A vertical rodless air cylinder drives a picker's slider. Its upper end is screwed fast and takes the whole thrust. This part steadies the lower end.

- Datum: x from the front face of the spine that carries everything; z from the base plate.
- Spine: aluminium, 50 mm wide, 16 mm thick; screws can enter from its back.
- Cylinder: axis at x = 58. Its lower nose is 32 mm in diameter, threaded M32 x 2, and spans z = 19 to 35, where a 46 mm cap begins.
- The cylinder must stay free to lengthen, and must line up with a rail on the same spine.
- Side load at the nose: below 100 N. None lengthwise.
- Oil mist and dust; 300 a year.

Thrust is taken elsewhere, so this is a locating piece: an eye on a short arm. It is milled from 6061-T6 and anodised, since a painted eye would lose its size.

The eye is 32.6 mm for the 32 mm nose. That leaves 0.3 mm all round, enough to slide lengthwise, while holding the end in line. The foot spans z = 16 to 34, so 1 mm stays free below the cap. A chamfer of 0.8 mm leads the nose in.

Strength doesn't set the size: 100 N x 58 mm on an 18 x 50 mm root is under 1 MPa. The 18 mm thickness gives the nose a long seat and leaves 6 mm of metal on each side of an M6 thread.

Two M6 threads enter the end face at y = ±16, with a 6 mm dowel hole between them. The dowel sets the eye on the rail's line. The foot is as wide as the spine, with its front corners rounded to 10 mm.

CAD program (FreeCAD, mm):

```python
"""Cylinder foot. Steadies the cylinder's lower end and leaves it free lengthwise.
Here the spine's front face lies at x = -116, not at 0; z is from the base plate."""

import FreeCAD as App
import Part
from FreeCAD import Vector

SPINE_X = -116
SPINE_Y = 25
FOOT_SCREWS, FOOT_DOWEL, FOOT_EYE = [(-16, 25), (16, 25)], (0, 25), 32.6
DRIVE_X = -58
POST_HALF = 22
THREAD = {3: (0.5, 3.4, 6.5), 4: (0.7, 4.5, 8), 5: (0.8, 5.5, 9.5), 6: (1, 6.6, 11), 8: (1.25, 9, 15), 16: (2, 17.5, 26)}
SLIP = 0.03
NX = Vector(-1, 0, 0)
PZ = Vector(0, 0, 1)


def hole(shape, points, way, d, depth, lead=0):
    """Holes into a face that looks along way; lead is the chamfer at the mouth."""
    for point in points:
        shape = shape.cut(Part.makeCylinder(d / 2, depth, point, way * -1))
        if lead:
            shape = shape.cut(Part.makeCone(d / 2 + lead, d / 2, lead, point, way * -1))
    return shape


def tapped(shape, points, way, m, depth, pitch=None):
    """A blind thread, drilled three pitches deeper."""
    pitch = pitch or THREAD[m][0]
    shape = hole(shape, points, way, m, depth)
    return hole(shape, points, way, m - pitch, depth + 3 * pitch)


end_x = DRIVE_X + POST_HALF
foot = Part.makeBox(end_x - SPINE_X, 2 * SPINE_Y, 18, Vector(SPINE_X, -SPINE_Y, 16))
corners = [e for e in foot.Edges if e.BoundBox.ZLength > 17 and e.CenterOfMass.x > end_x - 0.01]
foot = foot.makeFillet(10, corners)
foot = hole(foot, [Vector(DRIVE_X, 0, 34)], PZ, FOOT_EYE, 18, 0.8)
foot = tapped(foot, [Vector(SPINE_X, y, h) for y, h in FOOT_SCREWS], NX, 6, 13)
foot = hole(foot, [Vector(SPINE_X, *FOOT_DOWEL)], NX, 6 + SLIP, 10, 0.4)

result = foot
Part.show(result)
```
